Two ball bushes are pressed side by side into the lift carriage of a cassette elevator, each down to a thin lip. One part must keep both from creeping out at the top. Take the carriage's top and the midpoint between the bushes as datum.

- Bushes: 21 mm outside, axes 35 mm apart. Each has a ring groove 20 mm in diameter and 1.3 mm wide, whose lower wall is level with the carriage's top.
- Two M3 threads in the carriage, 4 mm each side and 8 mm behind.
- A 10 mm lead screw turns 13 mm in front. The carriage ends 13 mm behind.
- At the top of the lift, a fixed block comes within 7.5 mm of the carriage.
- The part goes on after the bushes are in.
- If the carriage jams on its way down, up to 380 N pushes the two bushes upward together.
- Cleanroom; 200 a year.

The bushes already have grooves level with the carriage, so a flat plate between them can hold both. I laser cut it from 1.21 mm stainless 304, which enters the 1.3 mm grooves with 0.09 mm of play.

- Both sides are hollowed to a 10.1 mm radius, against the groove's 10 mm. The plate thus reaches 0.4 mm under the bush's outside, over an arc of about 11 mm.
- It ends at the line through the bushes' axes, where it is 14.8 mm wide and the grooves are 15 mm apart. It can therefore slide in from the rear. If it followed the grooves further forward, it would widen again and not pass.
- With 190 N from each bush, the bearing pressure is 190 / (11.2 x 0.4) = 42 MPa. Bending beside the screw heads has to be tested.
- Two 3.4 mm holes take M3 button screws. Plate and heads stand about 2.9 mm high, well under the 7.5 mm available.

The rear edge, 26 mm wide, is flush with the carriage.

CAD program (CadQuery, mm):

```python
"""Bush keeper. Slides from the rear into the upper groove of both ball bushes.

The carriage's top is z = 0, the midpoint between the bushes is x = 0, y = 58, and +y points to the rear.
"""

import cadquery as cq

SIDES = (-1, 1)


def both_sides(*points):
    return [(side * x, *rest) for side in SIDES for x, *rest in points]


SHEET = 1.21
CLEAR = {2.5: 2.9, 3: 3.4, 4: 4.5, 5: 5.5, 6: 6.6, 8: 9}
GUIDE_X = 17.5
GUIDE_Y = 58
GUIDES = both_sides((GUIDE_X, GUIDE_Y))
CARRIAGE_Y = (33, 71)
BUSH_GROOVE_D = 20
KEEPER_W, KEEPER_SCREWS = 26, both_sides((4, 66))

grooves = cq.Workplane("XY").pushPoints(GUIDES).circle(BUSH_GROOVE_D / 2 + 0.1).extrude(SHEET)
screws = cq.Workplane("XY").pushPoints(KEEPER_SCREWS).circle(CLEAR[3] / 2).extrude(SHEET)

keeper = (
    cq.Workplane("XY", origin=(0, GUIDE_Y, 0))
    .box(KEEPER_W, CARRIAGE_Y[1] - GUIDE_Y, SHEET, centered=(True, False, False))
    .edges("|Z and >Y")
    .fillet(1.5)
    .cut(grooves)
    .cut(screws)
)

result = keeper
```
